- Closes the end of a gauge case that has no connector, and ties the case's two half shells together there.
- Datum: centre of the case's end face, which is 64 mm high and 41 mm wide with 3.2 mm corners. The seam runs up its middle.
- Each shell offers two screw ports, 17.3 mm from the seam and 28.8 mm above and below centre. The screws are 2.9 mm thick and 9.5 mm long, with 5.4 mm heads.
- A hand on the case tries to part the shells with 265 N at mid-length, close to the lower screws. Half of it, 133 N, comes to this end.
- The main board stops 0.4 mm inside the end face, and may be pushed outward if its own fixing gives.
- Plate and screw heads have 9.4 mm of room outward.
- Dry indoor use, with bakes at 75 °C. 3,000 a year.

A flat plate does everything asked here: it covers the end, stops the board and links the four screws. I laser-cut it from 1.9 mm 5052-H32 sheet and tumble off the burrs. At 3,000 a year that needs no press tool. The outline follows the shells, 64 × 41 mm with 3.2 mm corners.

The screw holes are slots, 3.4 mm long and 3.0 mm wide. The narrow way lies across the seam. With only 0.1 mm of play on the 2.9 mm screws, their shanks hold the shells together and friction under the heads isn't relied on. Along the seam the 0.5 mm of play takes up differences in the shells' height. The 5.4 mm heads still cover the slots by at least 0.75 mm at each end.

If one lower screw takes the whole 133 N, it bears on the plate with 133 / (2.9 × 1.9) = 24 MPa. The alloy yields at about 190. The thickness leaves 7.6 mm of screw in the port.

The model, in build123d:

```python
"""Blank plate."""

from build123d import *

CASE_H = 64
CASE_D = 41
CORNER_R = 3.2
PLATE_T = 1.9
SCREW_INSET = 3.2
SCREW_SLOT = (3.4, 3)  # close across the seam, so that the shanks hold it shut
SCREW_GRID = (CASE_H - 2 * SCREW_INSET, CASE_D - 2 * SCREW_INSET, 2, 2)

with BuildPart() as plate:
    with BuildSketch():
        RectangleRounded(CASE_H, CASE_D, CORNER_R)
        with GridLocations(*SCREW_GRID):
            SlotOverall(*SCREW_SLOT, mode=Mode.SUBTRACT)
    extrude(amount=PLATE_T)

result = plate.part
```
